This cover shuts in the encoder behind a servo motor and carries its cable receptacle. Datum: the motor's axis and the floor of the rear bracket's recess, which is 80 mm across and 1.5 mm deep. Outside the recess, stay behind the bracket.

- Three M3 threads, 6.5 mm deep, at radius 32.5 mm and 30°, 150° and 270° from horizontal.
- Encoder and leads: 52 mm diameter, to 45.5 mm back. Its feet reach radius 35.5 mm in the first 4 mm, at 60°, 180° and 300°, and swing 6° each way.
- Receptacle: 38 mm square flange, underside 62 mm above the axis, centred 30.5 mm back; four M3 screws on a 29.4 mm square; solder cups 14 mm deep.

Both joints have 1.5 mm nitrile gaskets, to be squeezed to 1.15 mm. IP65, at most 51 mm back, 10,000 a year.

The shape is a round cup with a square tower on top, closed but for its front, the tower's mouth and three screw holes. At 10,000 a year that suits die casting in A380: one core forms the cup, and a slide from above forms the tower's room.

The cup has walls of about 3 mm. It is 79.6 mm across, a little less at its drafted front edge, which leaves about 0.36 mm a side in the recess. It ends 49 mm behind the recess's floor, so the leads keep 0.5 mm.

Three pillars stand between the encoder's feet. The screw heads sit deep inside them, 18.6 mm from the cup's front edge, so M3 × 25 screws reach 5.25 mm into the bracket. Each pillar ends in a collar 1.15 mm high that bears on the bracket, and four like it stand under the receptacle. They stop the squeeze at 1.15 mm, however hard the screws are driven. A pocket thins the front of the tower.

CAD program (CadQuery, mm):

```python
"""Encoder cover.

z runs back along the motor's axis from the cup's front edge, which lies 1.15 behind the recess's floor; y is up.
LENGTH and the names that end in _Y count from the motor's mounting face, 156 ahead of that floor.
"""

from math import cos, radians, sin, tan
import cadquery as cq

LENGTH = 205
DRAFT, CORE_DRAFT, CAST_FILLET = 1.5, 3, 0.7
PITCH = {2: 0.4, 3: 0.5, 4: 0.7}
CLEARANCE = {2: 2.4, 3: 3.4, 4: 4.5}
GASKET = 1.15
FRAME_END_Y = 151.5
COVER_SEAT = 4.5
COVER_SCREW_R = 32.5
COVER_SCREW_TURN = 30
SIGNAL_Y = 186.5
SIGNAL_TOP = 84
SHELL_HOLES = 29.4
SHELL_H = 22
SHELL_TAP_DEPTH = 8
SHELL_STOP_D = 5.2
ROOM_BOSS_R = 4
COVER_Y = FRAME_END_Y + COVER_SEAT + GASKET
COVER_L = LENGTH - COVER_Y
COVER_D, COVER_DRAFT, COVER_EDGE_R = 79.6, 1, 1.5
TOWER_W, TOWER_FRONT = 41, 160.5 - COVER_Y
TOWER_TOP = SIGNAL_TOP - SHELL_H - GASKET
COVER_WALL, PILLAR_W, PILLAR_SEAT, PILLAR_BORE, STOP_D = 3, 10, 18.6, 6.4, 6.6
TOWER_ROOM, TOWER_POCKET_W, TOWER_POCKET_DEPTH = 32, 29, 7.5


def polar(r, angle):
    return r * cos(radians(angle)), r * sin(radians(angle))


def circle_of(r, count, start=0):
    return [polar(r, start + 360 * k / count) for k in range(count)]


def corners(x, y):
    return [(x, y), (-x, y), (-x, -y), (x, -y)]


def lean(height, angle=DRAFT):
    return height * tan(radians(angle))


SHELL_POINTS = corners(SHELL_HOLES / 2, SHELL_HOLES / 2)
COVER_SCREW_POINTS = circle_of(COVER_SCREW_R, 3, COVER_SCREW_TURN)


def turned(*points, blend=(), radius=0):
    """A round piece from its half section, as (radius, z); the corners listed under blend are rounded."""
    half = cq.Sketch().polygon([*points, points[0]])
    for k in blend:
        half = half.vertices(cq.NearestToPointSelector((*points[k], 0))).fillet(radius).reset()
    return cq.Workplane("XZ").placeSketch(half).revolve(360, (0, 0, 0), (0, 1, 0))


def drilled(d, depth):
    """A blind hole with the drill's point, downward from z = 0."""
    return turned((0, 0), (d / 2, 0), (d / 2, -depth), (0, -depth - lean(d / 2, 20)))


def tapped(d, depth):
    """A blind metric thread, drilled two pitches deeper."""
    return cq.Workplane("XY").circle(d / 2).extrude(-depth).union(drilled(d - PITCH[d], depth + 2 * PITCH[d]))


def spokes(start, end, width, count, turn):
    """Round-ended ribs that run outward."""
    return cq.Workplane("XY").polarArray((start + end) / 2, turn, 360, count).slot2D(end - start + width, width)


def shell_room(width):
    """The hollow under a receptacle, with a boss for each of its screws."""
    inside = width / 2 - 0.01
    return (
        cq.Sketch()
        .rect(width, width)
        .push(corners(SHELL_HOLES / 2 + ROOM_BOSS_R, SHELL_HOLES / 2 + ROOM_BOSS_R))
        .rect(4 * ROOM_BOSS_R, 4 * ROOM_BOSS_R, mode="s")
        .reset()
        .vertices(cq.selectors.BoxSelector((-inside, -inside, -1), (inside, inside, 1)))
        .fillet(ROOM_BOSS_R)
        .reset()
        .vertices(">X or <X or >Y or <Y")
        .fillet(1.2)
        .reset()
    )


TOWER_PLANE = cq.Plane((0, TOWER_TOP, SIGNAL_Y - COVER_Y), (-1, 0, 0), (0, 1, 0))


def shell_stops():
    """Four bare collars on which a receptacle is screwed down solid: they earth its shell and set the gasket's squeeze."""
    return cq.Workplane(TOWER_PLANE).pushPoints(SHELL_POINTS).circle(SHELL_STOP_D / 2).extrude(GASKET)


def cover_room():
    # the inside of the cover, with a pillar for each of its screws
    r, depth = COVER_D / 2 - COVER_WALL, COVER_L - COVER_WALL
    pillars = spokes(COVER_SCREW_R, COVER_D / 2, PILLAR_W, 3, COVER_SCREW_TURN).extrude(COVER_L, taper=-DRAFT)
    tops = [cq.Vector(x, y, depth) for x, y in COVER_SCREW_POINTS]
    return (
        turned((0, 0), (r, 0), (r - lean(depth), depth), (0, depth), blend=(2,), radius=1.5)
        .cut(pillars)
        # each pillar's outline on the end wall runs on smoothly down the side wall
        .faces(">Z")
        .edges()
        .filter(lambda edge: min((edge.Center() - top).Length for top in tops) < PILLAR_W)
        .fillet(CAST_FILLET)
    )


def tower_room():
    return (
        cq.Workplane("XZ", origin=(0, TOWER_TOP, SIGNAL_Y - COVER_Y))
        .placeSketch(shell_room(TOWER_ROOM))
        .extrude(TOWER_TOP - (COVER_D / 2 - 2 * COVER_WALL - 2), taper=DRAFT)
    )


def tower_pocket():
    # thins the tower's front
    height = TOWER_TOP - COVER_WALL
    mouth = (
        cq.Sketch()
        .push([(0, height / 2)])
        .rect(TOWER_POCKET_W, height)
        .reset()
        .circle(COVER_D / 2 + 0.5, mode="s")
        .reset()
        .vertices()
        .fillet(1.5)
        .reset()
    )
    return (
        cq.Workplane("XY", origin=(0, 0, TOWER_FRONT))
        .placeSketch(mouth)
        .extrude(TOWER_POCKET_DEPTH, taper=CORE_DRAFT)
        .faces(">Z")
        .edges()
        .fillet(CAST_FILLET)
    )


def make_encoder_cover():
    r, narrower = COVER_D / 2, lean(COVER_L - TOWER_FRONT, COVER_DRAFT)
    cover = turned(
        (0, 0),
        (r - lean(TOWER_FRONT, CORE_DRAFT), 0),
        (r, TOWER_FRONT),
        (r - narrower, COVER_L),
        (0, COVER_L),
        blend=(3,),
        radius=COVER_EDGE_R,
    )
    # the tower that carries the encoder's receptacle
    tower = (
        cq.Workplane("XZ")
        .polyline([
            (-TOWER_W / 2, TOWER_FRONT),
            (TOWER_W / 2, TOWER_FRONT),
            (TOWER_W / 2 - narrower, COVER_L),
            (narrower - TOWER_W / 2, COVER_L),
        ])
        .close()
        .extrude(-TOWER_TOP)
        .edges("|Y")
        .edges(">Z")
        .fillet(COVER_EDGE_R)
    )
    # the two long corners between the tower's sides and the cup
    cover = (
        cover.union(tower)
        .edges(cq.selectors.BoxSelector((-TOWER_W / 2, 30, 20), (TOWER_W / 2, r, 30)))
        .fillet(CAST_FILLET)
    )
    cover = cover.cut(cover_room()).cut(tower_room()).cut(tower_pocket())

    thread = tapped(3, SHELL_TAP_DEPTH).val()
    threads = (
        cq.Workplane(TOWER_PLANE)
        .workplane(offset=GASKET)
        .pushPoints(SHELL_POINTS)
        .eachpoint(lambda loc: thread.moved(loc), True)
    )
    cover = cover.union(shell_stops()).cut(threads)

    # three collars bear on the bracket and set the gasket's squeeze; the screws' ways are cored from both ends
    collars = cq.Workplane("XY").pushPoints(COVER_SCREW_POINTS).circle(STOP_D / 2).extrude(-GASKET)
    way = turned(
        (0, -GASKET),
        (CLEARANCE[3] / 2 + lean(PILLAR_SEAT), -GASKET),
        (CLEARANCE[3] / 2, PILLAR_SEAT),
        (PILLAR_BORE / 2, PILLAR_SEAT),
        (PILLAR_BORE / 2 + lean(COVER_L - PILLAR_SEAT), COVER_L),
        (0, COVER_L),
    ).val()
    ways = cq.Workplane("XY").pushPoints(COVER_SCREW_POINTS).eachpoint(lambda loc: way.moved(loc), True)
    return cover.union(collars).cut(ways)


result = make_encoder_cover()
```
